The two long beams of a solar panel cleaning robot end in open saw cuts, where rain, wasps and fingers can get in. Each end needs a closure.

- The beam is a powder-coated aluminium extrusion, 20 x 60 mm outside, with corners of R1.5.
- Its middle chamber is open at the end: 16.8 wide, 26 high, centred in the section and free for 100 mm inward. The smaller chambers above and below it are not available.
- Cover the whole end face and its sharp edges.
- Stand out no more than 5 mm.
- Stay in place through vibration and from -10 to 60 °C, in full sun.
- Go in by hand, without tools or holes in the beam.
- 1,200 a year.

The cap has to grip a plain chamber with nothing to latch on, so it is moulded in a soft elastomer and holds by interference. At 1,200 a year a small mould is reasonable.

A 3 mm plate matches the beam's 20 x 60 outline, with 2 degrees of draft. Behind it a plug of 16.6 x 25.8 enters the chamber with 0.1 mm of play on each side and reaches 10 mm deep. Two barbs round the plug stand 0.4 proud of that chamber on every side. Each tapers over 2 mm toward the tip, so the cap slides in easily and resists being pulled out.

The plug is hollow, with walls of about 1.9 mm. They can bend inward as the barbs pass, and the moulding has no thick core to sink. The softness also lets the barbs strip out of the mould, so it needs no slides.

CAD program (build123d, mm):

```python
"""Beam cap. Two barbs round its hollow plug grip in the beam's middle chamber."""

from build123d import *

BEAM_W = 20
BEAM_H = 60
BEAM_WALL = 1.6
BEAM_R = 1.5
DUCT_H = 26  # height of the middle chamber
CAP_T = 3
CAP_PLUG, CAP_PLAY, CAP_BARB, CAP_BARBS = 10, 0.1, 0.4, (4, 7)

def section(z, over):
    with BuildSketch(Plane.XY.offset(-z)) as sketch:
        RectangleRounded(BEAM_W - 2 * BEAM_WALL + 2 * over, DUCT_H + 2 * over, 3 + over)
    return sketch.sketch

with BuildPart() as cap:
    with BuildSketch():
        RectangleRounded(BEAM_W, BEAM_H, BEAM_R)
    extrude(amount=CAP_T, taper=2)
    extrude(section(0, -CAP_PLAY), -CAP_PLUG)
    for z in CAP_BARBS:
        loft([section(z, CAP_BARB), section(z + 2, -CAP_PLAY)], ruled=True)
    extrude(section(CAP_PLUG, -2), CAP_PLUG, taper=1, mode=Mode.SUBTRACT)
    fillet(cap.faces().filter_by(Plane.XY).filter_by_position(Axis.Z, -0.1, 0.1).sort_by(SortBy.AREA)[0].edges(), 0.7)

result = cap.part
```
